- Top rail across one end of a drone's open cargo tray. It ties two corners together and keeps the box in.
- Datum: the rail's middle.
- Each corner has a square pocket, 20.4 x 20.4 mm and 30 mm deep. The pockets' bottoms are 268 mm apart.
- An M3 bolt crosses each pocket horizontally, 124 mm from the datum.
- Load: a 5 kg box leaning on the middle with its full weight, 49 N sideways.
- Flown in rain and washed down, so water must not stay inside. Every gram counts.
- 100 a year.

The pockets ask for a straight 20 mm square bar, a little shorter than the 268 mm between their bottoms. Standard 6063-T6 box section with a 1 mm wall gives that with one saw cut at each end and some drilling in a jig, at little cost.

The bar is 267 mm long, which leaves 0.5 mm at each end. A full 268 mm has no end play: a bar sawn slightly long then meets both bottoms and pushes the corners' bolt holes out of line with its own. The bolt holes lie 124 mm from the middle, in line with the corners'.

Strength is no issue. The box's 49 N in the middle of 248 mm between bolts gives 49 x 248 / 4 = 3.0 N m, and the section carries it at about 7 MPa. That leaves room to save weight: eleven 14 mm holes go through the underside, 18 mm apart. They lie in the middle of a wall that matters little when the rail is pushed sideways, and let water out.

The holes stop 7 mm short of the pockets, so the section is whole where the corners grip it. Each bolt hole is 3.4 mm and passes through both side walls. Anodising protects the cut ends and holes.

CAD program (build123d, mm):

```python
"""Upper end rail."""

from build123d import *

CLEAR = {3: 3.4, 4: 4.5, 5: 5.5, 6: 6.6}
POST_X = 158
RAIL_W, RAIL_WALL, RAIL_END, BOX_R = 20, 1, 24, 1.5
DRAIN_D, DRAIN_PITCH, DRAIN_END = 14, 18, 40  # holes in the rails' undersides drain and lighten them
UPPER_RAIL = (20, 53)
RAIL_BOLT = 34
END_RAIL_L = 2 * (POST_X - RAIL_END)  # between the pockets' bottoms
END_PLAY = 0.5  # at each end, so that a rail sawn slightly long still fits
TIE_X = 76
TIE = (26, 28)
ADD = Mode.ADD
CUT = Mode.SUBTRACT
LOW = (Align.CENTER, Align.CENTER, Align.MIN)
UP = (0, 0, 1)
AFT = (0, 1, 0)


def facing(point, direction):
    """A place whose z axis points along direction."""
    return Location(Plane(point, z_dir=direction))


def rods(d, points, direction, length, mode=ADD):
    with Locations(*[facing(p, direction) for p in points]):
        Cylinder(d / 2, length, align=LOW, mode=mode)


def rail_holes(length, ties):
    return [(x, CLEAR[3]) for x in (length / 2 + RAIL_END - RAIL_BOLT, RAIL_BOLT - RAIL_END - length / 2)] + [(x, CLEAR[4]) for x in (TIE_X, -TIE_X) if ties]


def rail_drains(length, high, ties):
    count = int((length - 2 * DRAIN_END) / DRAIN_PITCH) + 1
    places = [(k - (count - 1) / 2) * DRAIN_PITCH for k in range(count)]
    return [(x, 0, -high / 2) for x in places if not ties or abs(abs(x) - TIE_X) > (TIE[0] + DRAIN_D) / 2]


length = END_RAIL_L
high = UPPER_RAIL[0]
ties = False

with BuildPart() as tube:
    with BuildSketch(Plane.YZ):
        RectangleRounded(RAIL_W, high, BOX_R)
        RectangleRounded(RAIL_W - 2 * RAIL_WALL, high - 2 * RAIL_WALL, BOX_R - RAIL_WALL, mode=CUT)
    extrude(amount=length / 2 - END_PLAY, both=True)
    for x, d in rail_holes(length, ties):
        rods(d, [(x, -RAIL_W / 2, 0)], AFT, RAIL_W, CUT)
    rods(DRAIN_D, rail_drains(length, high, ties), UP, RAIL_WALL, CUT)

result = tube.part
```
